Needed: 200,000 a year of the middle gear in a small toy's wheel drive. It takes a worm's motion to the gear on the wheel. Datum: the toy's middle plane, y outward along the gear's pin.

- Runs at 170 rpm on a fixed steel pin of 1 mm, between housing faces at y 2.0 and 8.2
- Worm: acetal, one start, module 0.3, 3.6 mm pitch diameter, its axis 5.4 mm from the pin and crossing at y 5; ratio 24 to 1
- Wheel gear: acetal, 30 straight teeth, module 0.3, shifted by -0.35 module, 5.85 mm from the pin, teeth from y 6.2 to 7.95; ratio 30 to 9
- The wheel gear's hub, 3.3 mm across, reaches in from its teeth to y 3.85, on the far side of the pin from the worm
- A slip clutch limits the wheel gear to 10 mN m
- A little grease

The ratios fix 24 and 9 teeth. The open question is how to mould them as one piece.

Teeth slanted to suit the worm would need a turning core. Here both sets are straight, so they draw from one core together with the bore. The worm's lead angle is only 4.8 degrees, and 0.07 mm of backlash makes room for it. The price is a small contact patch. At the clutch's limit the worm's teeth carry 10 x 9 / 30 / 3.6 = 0.8 N.

The pinion carries 10 / 4.5 = 2.2 N. Its teeth are shifted out by 0.35 module, which thickens their roots and matches the wheel gear.

The worm wheel is 1.8 mm wide and ends at y 5.9, 0.3 mm short of the wheel gear's teeth. Its tips also pass that gear's hub by 0.3 mm.

PA6 is chosen because both partners are acetal, and unlike plastics wear less on each other. The bore has 0.08 mm of play, and 0.12 mm is left at each end.

CAD program (build123d, mm):

```python
"""Compound gear. Worm wheel and pinion, both with straight teeth, which draw from one core; z runs outward from the robot's middle."""

import math
from build123d import *

MODULE, PRESSURE, BACKLASH, SHIFT = 0.3, 20, 0.03, 0.35
PINION_N = 9
WHEEL_N = 24
PINION_DEPTH = (0.95, 1.4)
WHEEL_BACKLASH = 0.07  # room for the worm's lead angle between straight teeth
PIN_D = 1
BORE_PLAY = 0.08
MOTOR_Y = 5
WHEEL_W = 1.8
RUN = 0.12
THRUST_Y, SPINE_Y = 8.2, 2
SIDES = (1, -1)
UP = (Align.CENTER, Align.CENTER, Align.MIN)


def level(z):
    return Plane.XY.offset(z)


def teeth(count, shift=0.0, addendum=1.0, dedendum=1.25, backlash=BACKLASH):
    """An involute gear's outline, with a tooth on +X."""
    angle, pitch = math.radians(PRESSURE), MODULE * count / 2
    base, tip, root = pitch * math.cos(angle), pitch + MODULE * (addendum + shift), pitch - MODULE * (dedendum - shift)
    involute = lambda a: math.tan(a) - a
    half = lambda r: (MODULE * (math.pi / 2 + 2 * shift * math.tan(angle)) - backlash) / (2 * pitch) + involute(angle) - involute(math.acos(min(base / r, 1)))
    radii = [max(base, root) + (tip - max(base, root)) * (k / 4) ** 1.5 for k in range(5)]
    with BuildSketch() as sketch:
        with BuildLine():
            for n in range(count):
                at = lambda r, way, tooth=n: (r * math.cos(2 * math.pi * tooth / count + way * half(r)), r * math.sin(2 * math.pi * tooth / count + way * half(r)))
                for way in SIDES:
                    Spline([at(r, way) for r in radii])
                    if root < base:
                        Line(at(root, way), at(base, way))
                Line(at(tip, -1), at(tip, 1))
                Line(at(root, 1), at(root, -1, n + 1))
        make_face()
    return sketch.sketch


start, end, bore = SPINE_Y + RUN, THRUST_Y - RUN, (PIN_D + BORE_PLAY) / 2
with BuildPart() as part:
    with BuildSketch(level(MOTOR_Y - WHEEL_W / 2)):
        add(teeth(WHEEL_N, backlash=WHEEL_BACKLASH), rotation=180 / WHEEL_N)
    extrude(amount=WHEEL_W)
    with BuildSketch(level(MOTOR_Y + WHEEL_W / 2)):
        add(teeth(PINION_N, SHIFT, *PINION_DEPTH))
    extrude(amount=end - 0.12 - MOTOR_Y - WHEEL_W / 2)
    with Locations((0, 0, start)):
        Cone(1.3, 1.35, MOTOR_Y - start, align=UP)
        Cylinder(1, end - start, align=UP)
        Cylinder(bore, end - start, align=UP, mode=Mode.SUBTRACT)
        Cone(PIN_D / 2 + 0.3, bore, 0.3, align=UP, mode=Mode.SUBTRACT)

result = part.part
```
